- Internal carrier of a round camera head that tilts. Datum: the head's centre, x across, y up.
- Front and rear covers clamp it between the ends of four posts, 2 mm apart, at (±46, 50) and (±64, −22); 3.5 mm screws pass through. The covers leave R93 free.
- Tilt bracket behind: M3 screws from behind at (±16, −30). Two more go through bracket and carrier into the camera in front, at (±16, −8).
- Computer, 4 mm in front: M2.5 at (±29, 14.5) and (±29, 63.5). Its cable goes to the back near (0, 52).
- Circuit board, 4 mm behind: M3 at (−50, 5.5), (−50, 39.5), (22, 5.5), (22, 39.5).
- A gear sector of 28 mm tip radius swings about an axis 67 below centre and 11 behind the carrier's rear face.
- Tilt torque: 2.4 N m at most.
- 400 a year.

Everything mounts on one plane, so this is a flat plate: laser-cut 2 mm 5052, which fills the gap between the posts. It is tumbled and stays flat.

The alloy is soft enough for press-in fasteners. The bracket's, the computer's and the board's holes are all 4.2 mm, for clinch nuts and standoffs, so no loose nut has to be held inside the head. The camera's two holes are plain 3.4 mm.

The outline is a disc of R76, well inside the covers' R93. It puts the centres of the computer's upper standoffs 6.2 mm from the edge. To be pressed in they need about 6: at R74 they would have only 4.2, the rim would bulge and they would hold poorly. The disc is cut off straight at y −38. That lower edge is 31 mm from the tilt axis, 3 mm outside the gear's tips. A 30 × 14 slot passes the computer's cable, and two upright slots stand at the sides. At 2.4 N m the bracket's screw rows, 22 mm apart, pull with 109 N a row.

The model, in FreeCAD:

```python
"""Head frame."""

import math

import FreeCAD as App
import Part
from FreeCAD import Vector

FRAME_R = 76  # leaves the computer's upper standoffs the 6 from centre to edge that pressing in needs
FRAME_T = 2
FRAME_BOTTOM = -38
FRAME_CORNER_R = 4
POSTS = [(side * x, y) for x, y in ((46, 50), (64, -22)) for side in (-1, 1)]  # the screws that close the head
CAMERA_SCREWS = [(-16, -8), (16, -8)]
YOKE_SCREWS = [(-16, -30), (16, -30)]
COMPUTER_Y = 39
COMPUTER_SCREWS = [(x, COMPUTER_Y + y) for x in (-29, 29) for y in (-24.5, 24.5)]
BOARD_EDGE = 4
HEAD_BOARD, HEAD_AT = (80, 42), (-14, 22.5)
CLEARANCE = {2.5: 2.9, 3: 3.4, 4: 4.5, 5: 5.5, 6: 6.6}


def corners_of(size, centre=(0, 0)):
    return [(centre[0] + i * (size[0] / 2 - BOARD_EDGE), centre[1] + j * (size[1] / 2 - BOARD_EDGE)) for i in (-1, 1) for j in (-1, 1)]


HEAD_BOARD_SCREWS, FRAME_WAY = corners_of(HEAD_BOARD, HEAD_AT), (0, 52)


def slot(centre, length, width, rotation=0):
    r = width / 2
    x = length / 2 - r
    wire = Part.Wire([
        Part.LineSegment(Vector(-x, -r, 0), Vector(x, -r, 0)).toShape(),
        Part.Arc(Vector(x, -r, 0), Vector(x + r, 0, 0), Vector(x, r, 0)).toShape(),
        Part.LineSegment(Vector(x, r, 0), Vector(-x, r, 0)).toShape(),
        Part.Arc(Vector(-x, r, 0), Vector(-x - r, 0, 0), Vector(-x, -r, 0)).toShape(),
    ])
    wire.rotate(Vector(0, 0, 0), Vector(0, 0, 1), rotation)
    wire.translate(Vector(centre[0], centre[1], 0))
    return Part.Face(wire)


def frame_outline():
    # the rounded corners touch the rim from inside and the straight bottom edge
    r = FRAME_CORNER_R
    y = FRAME_BOTTOM + r
    x = math.sqrt((FRAME_R - r) ** 2 - y ** 2)
    rim_angle = math.atan2(y, x)
    middle_angle = (rim_angle - math.pi / 2) / 2
    foot = (x, FRAME_BOTTOM)
    middle = (x + r * math.cos(middle_angle), y + r * math.sin(middle_angle))
    rim = (FRAME_R * math.cos(rim_angle), FRAME_R * math.sin(rim_angle))
    right = [Vector(px, py, 0) for px, py in (foot, middle, rim)]
    left = [Vector(-px, py, 0) for px, py in (rim, middle, foot)]
    outline = Part.Face(Part.Wire([
        Part.LineSegment(left[2], right[0]).toShape(),
        Part.Arc(*right).toShape(),
        Part.Arc(right[2], Vector(0, FRAME_R, 0), left[0]).toShape(),
        Part.Arc(*left).toShape(),
    ]))

    openings = []
    for points, d in ((POSTS, 3.9), (CAMERA_SCREWS, CLEARANCE[3]), (YOKE_SCREWS + COMPUTER_SCREWS + HEAD_BOARD_SCREWS, 4.2)):  # 4.2 takes clinch nuts and standoffs
        for px, py in points:
            openings.append(Part.Face(Part.Wire(Part.makeCircle(d / 2, Vector(px, py, 0)))))
    openings.append(slot(FRAME_WAY, 30, 14))
    for centre in ((-56, 20), (56, 20)):
        openings.append(slot(centre, 20, 12, rotation=90))
    return outline.cut(openings).Faces[0]


frame = frame_outline().extrude(Vector(0, 0, FRAME_T))

result = frame
Part.show(result)
```
